A crawler's rubber belt is held to the ground by pairs of wheels, one on each side of a frame. This is one such wheel. Measure from the pair's middle plane, outward, and from the axle's centre.

- Axle: 15 mm across, ending at 50, with an M6 thread in its end. It turns with the wheel.
- Bearing's inner ring: outer face at 21, about 20 across. The bearing may lie 4 mm deep in a 32 mm bore.
- Frame plate to 27, its screw heads to 30.
- Belt: inner face 52.5 from the axle's centre, edge at 75. Drive lugs 14 high stand on it as far out as 27 and must not be touched.
- Load up to 1030 N on one wheel, at walking speed, through grit and water.
- 400 a year.

The wheel needs a true bore and tread, so both are turned in one chucking, from 6061. The belt's position sets 105 across. The tread runs from 31 to 61: 4 mm clear of the lugs, just outside the screw heads, and 30 wide to spread the load on the rubber. Its corners are rounded by 3 so that they don't cut the belt.

Inboard, a neck 20 across reaches in to the bearing and presses on its inner ring only. It is slim enough to enter the 32 mm bore, and widens to 30 where it meets the wheel. The bore is 15.04 over 29.5 mm of length, which keeps the wheel square on the axle.

An end wall 3.5 thick takes the M6 screw, whose head lies in an 11 mm recess. The axle ends 0.5 short of this wall, so the screw clamps the wheel to the bearing. A dish 4 deep in the outer face takes off about 50 g.

The model, in CadQuery:

```python
"""Road wheel."""

import cadquery as cq

CLEAR = {2.5: 2.9, 3: 3.4, 4: 4.5, 5: 5.5, 6: 6.6, 8: 9, 10: 11}
BEARINGS = {688: (8, 16, 5), 6802: (15, 24, 5), 6805: (25, 37, 7), 6002: (15, 32, 9), 6005: (25, 47, 12)}
FIT = 0.04
WHEEL_D, WHEEL_W, WHEEL_OUT, WHEEL_DISH = 105, 30, 61, (24, 41.5, 4)  # the dish: its floor's radii, depth
ARM_W = 42
WHEEL_BEARING = 6002
AXLE_L = 100

WHEEL_SCREW_SEAT = AXLE_L / 2 + 4

r, out, inside, bore = WHEEL_D / 2, WHEEL_OUT, WHEEL_OUT - WHEEL_W, BEARINGS[WHEEL_BEARING][0] / 2 + FIT / 2
inner, outer, depth = WHEEL_DISH

wheel = (
    cq.Workplane("XZ")
    .polyline([
        (bore, ARM_W / 2), (10, ARM_W / 2), (10, inside - 5), (15, inside), (r, inside), (r, out),
        (outer + depth, out), (outer, out - depth), (inner, out - depth), (inner - depth - 1, out + 1),
        (5.5, out + 1), (5.5, WHEEL_SCREW_SEAT), (CLEAR[6] / 2, WHEEL_SCREW_SEAT),
        (CLEAR[6] / 2, AXLE_L / 2 + 0.5), (bore, AXLE_L / 2 + 0.5),
    ])
    .close()
    .revolve(360, (0, 0, 0), (0, 1, 0))
    .edges(cq.selectors.RadiusNthSelector(-1)).fillet(3)
    .faces("<Z").edges(cq.selectors.RadiusNthSelector(0)).chamfer(0.3)
)

result = wheel
```
